Background: a robot thumb has three links that roll on each other, and one tendon bends them all. This is the middle one. Datum: its contact line with the base link, z toward the tip, +y the back.

- Contact lines at z = 0 and z = 27, radius 5 mm, each bending 0 to 80°.
- Base link: tooth gaps 6.4 mm wide, at 8° and 38° round the arc. Tip: 6 mm teeth there.
- Tendon, 0.8 mm, up to 71 N: in at x = 0, y = −8; out at the tip joint with y = −3.5. Beyond that joint it is free for 7.6 mm when straight, then turns up round a lip of 2 mm radius to its knot, 10 mm from the contact line.
- Two 2 mm elastic cords, stretched to 1.6 mm as fitted, at x = ±4.6, 4.3 N each, y = 1.5 at the first joint and 0.7 at the second. At the tip joint their lever grows from 0.7 to 3.6 mm, so the tendon's should grow too.
- Four sensor wires through the middle of both lines, in a channel about 3 mm wide.
- 10 a year.

The tip joint shapes this link. Its tendon passes only 3.5 mm from the contact line, where the sensor's wires come out as well. So the tendon's channel crosses over to x = 4 on its way along the link, which leaves a 1.6 mm wall between its slot and the wires'.

With a fixed lever of 3.5 mm, the elastics would take a growing share of the pull as the joint bends. The tendon therefore leaves its last lip in this link 9 mm before the contact line and runs on in an open slot. Bending lifts it toward the chord, and its lever grows to about 4.8 mm.

At the first joint a plain lip of 2 mm radius is enough. The palm side is 14.5 mm deep, and both ends lean back 40° to stop the bend at 80°.

The link is sintered PA12, printed on its side for smooth rolling faces. It has teeth at the near end, gaps at the far end, and a powder hole in each cheek.

The model, in CadQuery:

```python
"""Thumb middle link."""

import math
import cadquery as cq

DIGIT_W, BACK, BACK_R, PALM_R, EDGE_R = 16, 3.5, 3.5, 5, 1.8
ROLL_R = 5
ROLL_TEETH, TOOTH_W = (8, 38), 6  # teeth at these angles on the rolling faces keep a joint from skidding
TOOTH, TOOTH_GAP = [(4.7, 7), (5.1, 7), (5.5, 5.5), (5.9, 2.5)], [(3.9, 8.5), (6, 8.5)]  # radius and half angle along a flank
LIGAMENT_D = 1.6
LIGAMENT_HOLE, LIGAMENT_X = 2, 4.6
LIGAMENT_LIP, LIP_SETBACK = 1.2, 1
TENDON_D, TENDON_HOLE, TENDON_LIP = 0.8, 1.6, 2  # braided polyethylene line of 600 N; in the thumb it takes 71 N at most
LIGAMENT_BEND, TENDON_BEND, TENDON_AXIS = LIGAMENT_LIP + LIGAMENT_D / 2, TENDON_LIP + TENDON_D / 2, TENDON_LIP + TENDON_HOLE / 2
LEAD_HOLE = 2.8  # for the sensor's four wires
VENT_D, VENT_Y, VENT_SETBACK = 1.4, -1, 3.5  # a hole in each cheek lets the powder out of the ligament's channel
SWING = 80
MIDDLE_ARM, MIDDLE_ASIDE, MIDDLE_SPRING = 8, 0, 1.5  # middle joint
TIP_ARM, TIP_ASIDE, TIP_SPRING = 3.5, 4, 0.7  # tip joint
BOW_SPAN = 9
LENGTH, CREST = 27, 14.5
SLIP = 0.2


def sin(degrees):
    return math.sin(math.radians(degrees))


def cos(degrees):
    return math.cos(math.radians(degrees))


def tan(degrees):
    return math.tan(math.radians(degrees))


def rod(a, b, d):
    """A boss or a hole from a to b."""
    way = b - a
    return cq.Solid.makeCylinder(d / 2, way.Length, a, way)


def slot_x(corners, x, width):
    """An outline in (y, z) over a width about x."""
    return cq.Workplane("YZ", origin=(x, 0, 0)).polyline(corners).close().extrude(width / 2, both=True)


def wedge(depth):
    """How far a joint's wedge face lies behind its contact line, at that depth."""
    return (depth - ROLL_R * tan(SWING / 4)) * tan(SWING / 2)


def ligament_lip(spring, x, z, way):
    return cq.Vector(x, spring - LIGAMENT_BEND, z + way * LIP_SETBACK)


def over(lip, radius, angle=0):
    """A point round a lip, at an angle from +y toward +z."""
    return lip + cq.Vector(0, cos(angle), sin(angle)) * radius


def slope(a, b):
    """The angle round a lip at which a cord leaves it, if it runs along the line from a to b."""
    return math.degrees(math.atan2(a.y - b.y, b.z - a.z))


def ligament_mouth(spring, x, z, way):
    return over(ligament_lip(spring, x, z, way), LIGAMENT_LIP + LIGAMENT_HOLE / 2)


def rolling_end(z, way):
    """The points of a link's end: the rolling arc, and the foot of the wedge that stops flexion."""
    arc = [(-ROLL_R * sin(a), z + way * ROLL_R * (1 - cos(a))) for a in (0, SWING / 4, SWING / 2)]
    return [*arc, (-CREST, z + way * wedge(CREST))]


def bent_channel(lip, radius, d, angles):
    """A channel's turn round a lip of that radius."""
    return (
        cq.Workplane("XY", origin=lip.toTuple())
        .transformed(rotate=(min(angles), 0, 0))
        .pushPoints([(0, radius + d / 2)])
        .slot2D(d + 0.2, d + 0.1)
        .revolve(max(angles) - min(angles), (0, 0, 0), (1, 0, 0))
    )


def dress_end(piece, spring, z, way):
    """Gives a link's near end its teeth, or its far end their gaps; rounds the ligaments' lips, and opens the lead's channel toward the palm."""
    for angle in ROLL_TEETH:
        flank = TOOTH if way > 0 else TOOTH_GAP
        corners = [(r, angle - half) for r, half in flank] + [(r, angle + half) for r, half in reversed(flank)]
        outline = [(-r * sin(a), z + way * (ROLL_R - r * cos(a))) for r, a in corners]
        if way < 0:
            piece = piece.cut(slot_x(outline, 0, TOOTH_W + 2 * SLIP))
        else:
            piece = piece.union(slot_x(outline, 0, TOOTH_W))
    for x in (-LIGAMENT_X, LIGAMENT_X):
        piece = piece.cut(bent_channel(ligament_lip(spring, x, z, way), LIGAMENT_LIP, LIGAMENT_HOLE, (0, -way * 80)))
    lead = [(1, z - way), (1, z + way * 8), (-1.5, z + way * 8), (-3, z + way * 4), (-7, z - way)]
    return piece.cut(slot_x(lead, 0, LEAD_HOLE + 0.2))


def channel(a, b, d, past=2):
    """A hole through a and b that runs out past both."""
    step = (b - a).normalized() * past
    return rod(a - step, b + step, d)


def bow_slot(lip, corners):
    """The slot in which the tendon lifts: an outline through these corners, less the lip."""
    outline = [(p.y, p.z) for p in (lip, *corners)]
    round_lip = cq.Workplane("YZ", origin=lip.toTuple()).circle(TENDON_LIP).extrude(TENDON_HOLE, both=True)
    return slot_x(outline, lip.x, TENDON_HOLE + 0.2).cut(round_lip)


def digit_bar(z0, z1, crest):
    """The rounded section of a digit."""
    return (
        cq.Workplane("XY", origin=(0, (BACK - crest) / 2, z0))
        .rect(DIGIT_W, BACK + crest)
        .extrude(z1 - z0)
        .edges("|Z and >Y")
        .fillet(BACK_R)
        .edges("|Z and <Y")
        .fillet(PALM_R)
    )


def phalanx():
    near, far = rolling_end(0, 1), rolling_end(LENGTH, -1)
    crest = LENGTH - 2 * wedge(CREST)
    piece = (
        cq.Workplane("YZ")
        .moveTo(BACK, 0)
        .lineTo(*near[0])
        .threePointArc(near[1], near[2])
        .lineTo(*near[3])
        .lineTo(*far[3])
        .lineTo(*far[2])
        .threePointArc(far[1], far[0])
        .lineTo(BACK, LENGTH)
        .close()
        .extrude(DIGIT_W / 2, both=True)
        .edges("|X and <Y")
        .fillet(min(crest, 8))
    )
    # The edges of the link's two cheeks, but for those along its back
    piece = piece.faces("|X").edges("not >Y").fillet(EDGE_R)
    piece = piece.intersect(digit_bar(-1, LENGTH + 1, CREST + 0.3))

    for x in (-LIGAMENT_X, LIGAMENT_X):
        end = ligament_mouth(TIP_SPRING, x, LENGTH, -1)
        piece = piece.cut(channel(ligament_mouth(MIDDLE_SPRING, x, 0, 1), end, LIGAMENT_HOLE))
        vent_z = LENGTH - VENT_SETBACK
        piece = piece.cut(rod(cq.Vector(x, end.y, vent_z), cq.Vector(2 * x, VENT_Y, vent_z), VENT_D))
    piece = dress_end(piece, MIDDLE_SPRING, 0, 1)
    piece = dress_end(piece, TIP_SPRING, LENGTH, -1)
    piece = piece.cut(cq.Workplane("XY").circle(LEAD_HOLE / 2).extrude(LENGTH))

    # The centres of the round lips over which the tendon leaves the link
    depth = MIDDLE_ARM + TENDON_BEND
    near_lip = cq.Vector(MIDDLE_ASIDE, -depth, wedge(depth))
    lip = cq.Vector(TIP_ASIDE, -TIP_ARM - TENDON_BEND, LENGTH - BOW_SPAN)
    angle = slope(near_lip, lip)
    start, end = over(near_lip, TENDON_AXIS, angle), over(lip, TENDON_AXIS, angle)
    piece = piece.cut(channel(start + (start - end) * 0.5, end, TENDON_HOLE, 0.2))
    piece = piece.cut(bent_channel(near_lip, TENDON_LIP, TENDON_HOLE, (angle, -60)))
    roof = [over(lip, TENDON_LIP + TENDON_HOLE + 0.1, a) for a in (angle, 0)]
    sill = over(lip, TENDON_LIP, 50)
    return piece.cut(bow_slot(lip, [*roof, roof[1] + cq.Vector(0, 0, BOW_SPAN), over(sill, BOW_SPAN, 140), sill]))


result = phalanx()
```
